Inside a motor's rear cover, an optical encoder needs a surround that keeps dust off its disc and carries its lamp and its board. Datum: the bracket's rear face and the shaft's axis.

- Bracket: round recess of 50.4 mm; M2.5 threads at y = ±21.2; a 2.2 mm hole, 1.4 deep, at (14, 14).
- Turning parts: a 14.5 mm hub, 21 mm from height 3.2; a glass disc of 34 mm at 4.7 to 5.7.
- Lamp: 4 mm across, 3 high, at x = -14.5, its top 0.5 under the disc. Its legs rise at x = -19.8.
- Board: 47.5 mm across, underside at 7.2, with a notch 3 wide and 3.5 deep at +x. The two M2.5 screws pass through it.
- Harness: seven 0.7 mm wires cross at x = 22.7, height about 10. No pull may reach their plug.

The cover's inside is at height 13. Expect about 100 °C. 20,000 a year.

A cup does most of this in one piece: a floor of 1.2 mm, a wall of 1.8 mm and a rim at 7.2 mm on which the board lies as a lid. At 100 °C the board's height must stay true, so it is moulded in PPS with 40 % glass.

The cup is 49.9 mm at the rim, where the mould parts, and tapers downward with a rounded foot that leads it into the recess. A peg of 1.8 mm sets its angle. Two bosses carry the screws' load from the board straight to the bracket.

The floor has an 18 mm hole for the hub. A socket of 4.2 mm holds the lamp on the floor, which puts its top at 4.2 mm; a slot lets the legs out. A 1 mm lip surrounds the board.

At +x a post 2.4 mm wide fills the board's notch and rises to 12.2 mm. Its slot for the wires is 1.8 mm wide and 3.4 mm deep. The slot alone does not hold them: two wires side by side take 1.4 mm, so all seven can settle in four rows, 2.8 mm high, with 0.4 mm to spare, and a pull reaches the plug. So they are bonded in. Once the plug is in, thick epoxy fit for 100 °C is laid in the slot, the wires are pressed into it, and more fills the slot to its top; over the whole length of 2.4 mm it grips each wire. The cover stays off until it has set. Epoxy hardly sticks to fluoropolymers, so the harness's designer is asked for wires with another insulation. From then on the board comes off only if the wires are cut.

CAD program (CadQuery, mm):

```python
"""Encoder holder. Dust ring round the disc, with the lamp's seat on its floor and the board's seat on its rim; it stands on z = 0."""

import math
import cadquery as cq

BRACKET_END = 59.8
MOULD_DRAFT = 0.6
LEAD_IN, EDGE = 0.5, 0.3
CLEAR = {2: 2.2, 2.5: 3, 3: 3.4}  # the encoder board is aligned to the disc within its M2.5 holes
TRACK_R = 14.5
SLIP = 0.2  # the lamp's play in its socket
HOLDER_D, HOLDER_WALL, HOLDER_FLOOR, HOLDER_HOLE, HOLDER_LIP_D, HOLDER_LIP_H = 49.9, 1.8, 1.2, 18, 48, 1
HOLDER_R = HOLDER_FLOOR / 2  # in its inside corners; the outside one, a floor's thickness larger, leads it into the register
HOLDER_SCREW, HOLDER_BOSS_D, HOLDER_PEG_AT, PEG_D, PEG_H = 21.2, 5.6, (14, 14), 1.8, 1.2
BOARD_D, BOARD_Z, BOARD_KEY_W, BOARD_KEY_DEEP, BOARD_KEY_PLAY = 47.5, 67, 3, 3.5, 0.3
LAMP_D = 4
LAMP_SEAT_T = 1.2
LAMP_SEAT_H = 2.4
LAMP_LEG = 0.45
LAMP_LEG_GAP = 2
SADDLE_X, SADDLE_SLOT, SADDLE_FLOOR, SADDLE_TOP = 22.7, 1.8, 68.6, 72  # the harness is bonded into this slot with epoxy, so that no pull reaches its plug; the slot alone leaves it loose


def slope(degrees):
    return math.tan(math.radians(degrees))


def facing_front(z):
    """A station that looks forward; its sketch coordinates are X and -Y."""
    return cq.Plane(origin=(0, 0, z), xDir=(1, 0, 0), normal=(0, 0, -1))


HOLDER_SCREWS = [(0, HOLDER_SCREW), (0, -HOLDER_SCREW)]

r, seat, lean = HOLDER_D / 2, BOARD_Z - BRACKET_END, slope(MOULD_DRAFT)
top, lip, half_post = seat + HOLDER_LIP_H, HOLDER_LIP_D / 2, BOARD_KEY_W / 2 - BOARD_KEY_PLAY
post_in, post_out = BOARD_D / 2 - BOARD_KEY_DEEP + BOARD_KEY_PLAY, r - 0.1  # clocks the board, and ends in the harness's saddle


def room(z, inset):
    """The outline of the room inside the ring, round the screw bosses and the post, drawn in by the inset."""
    wall, boss = r - HOLDER_WALL - inset, HOLDER_BOSS_D / 2 + inset
    corner, side, end = 1.5 * HOLDER_R - inset, half_post + inset, post_in - inset
    # centres of the corner radii, at the post and at the boss
    reach = wall - corner
    post_y = side + corner
    post_x = math.sqrt(reach**2 - post_y**2)
    boss_y = (reach**2 + HOLDER_SCREW**2 - (boss + corner) ** 2) / (2 * HOLDER_SCREW)
    boss_x = math.sqrt(reach**2 - boss_y**2)
    # where the corner radii run into the wall and the boss
    ax, ay = post_x * wall / reach, post_y * wall / reach
    bx, by = boss_x * wall / reach, boss_y * wall / reach
    share = boss / (boss + corner)
    cx, cy = boss_x * share, HOLDER_SCREW + (boss_y - HOLDER_SCREW) * share
    return (
        cq.Workplane("XY", origin=(0, 0, z))
        .moveTo(end, side)
        .lineTo(post_x, side)
        .tangentArcPoint((ax, ay), relative=False)
        .tangentArcPoint((bx, by), relative=False)
        .tangentArcPoint((cx, cy), relative=False)
        .tangentArcPoint((-cx, cy), relative=False)
        .tangentArcPoint((-bx, by), relative=False)
        .tangentArcPoint((-bx, -by), relative=False)
        .tangentArcPoint((-cx, -cy), relative=False)
        .tangentArcPoint((cx, -cy), relative=False)
        .tangentArcPoint((bx, -by), relative=False)
        .tangentArcPoint((ax, -ay), relative=False)
        .tangentArcPoint((post_x, -side), relative=False)
        .lineTo(end, -side)
        .close()
        .val()
    )


# widest at the board's seat, where the mould parts
p = (
    cq.Workplane("XZ")
    .polyline([(0, 0), (r - seat * lean, 0), (r, seat), (r - 0.05, top), (lip + 0.05, top), (lip, seat), (0, seat)])
    .close()
    .revolve(360, (0, 0, 0), (0, 1, 0))
    .faces("<Z")
    .edges()
    .fillet(HOLDER_R + HOLDER_FLOOR)
)

p = p.cut(cq.Solid.makeLoft([room(HOLDER_FLOOR, (seat - HOLDER_FLOOR) * lean), room(seat, 0)], True))

lamp_at = cq.Vector(-TRACK_R, 0, HOLDER_FLOOR)
p = p.union(cq.Solid.makeCone(LAMP_D / 2 + LAMP_SEAT_T + 0.1, LAMP_D / 2 + LAMP_SEAT_T, LAMP_SEAT_H, lamp_at))
p = p.faces("|Z").faces(">Z[1]").edges().fillet(HOLDER_R)

p = p.cut(cq.Solid.makeCone(HOLDER_HOLE / 2, HOLDER_HOLE / 2 + 0.05, HOLDER_FLOOR))
for x, y in HOLDER_SCREWS:
    p = p.cut(cq.Solid.makeCone(CLEAR[2.5] / 2, CLEAR[2.5] / 2 + seat * lean, seat, cq.Vector(x, y, 0)))
p = p.cut(cq.Solid.makeCone((LAMP_D + SLIP) / 2, (LAMP_D + SLIP) / 2 + 0.05, LAMP_SEAT_H, lamp_at))

# the way out for the lamp's legs
legs = (
    cq.Workplane(facing_front(HOLDER_FLOOR + LAMP_SEAT_H))
    .center(-TRACK_R - (LAMP_D + HOLDER_R) / 2, 0)
    .rect(LAMP_D + HOLDER_R, LAMP_LEG_GAP + 2 * LAMP_LEG)
    .extrude(LAMP_SEAT_H, taper=1)
)
p = p.cut(legs)

post = (
    cq.Workplane("XY", origin=((post_in + post_out) / 2, 0, seat))
    .rect(post_out - post_in, 2 * half_post)
    .extrude(SADDLE_TOP - BOARD_Z, taper=MOULD_DRAFT)
)
p = p.union(post)

floor, tip, half = SADDLE_FLOOR - BRACKET_END, SADDLE_TOP - BRACKET_END, SADDLE_SLOT / 2
flank = [(half - 0.02, floor), (half + 0.02, tip - LEAD_IN), (half + EDGE, tip)]
saddle = (
    cq.Workplane("XZ")
    .polyline([(SADDLE_X + x, z) for x, z in flank] + [(SADDLE_X - x, z) for x, z in flank[::-1]])
    .close()
    .extrude(BOARD_KEY_W, both=True)
)
p = p.cut(saddle)

p = p.union(cq.Solid.makeCone(PEG_D / 2 - 0.1, PEG_D / 2, PEG_H, cq.Vector(*HOLDER_PEG_AT, -PEG_H)))

result = p
```
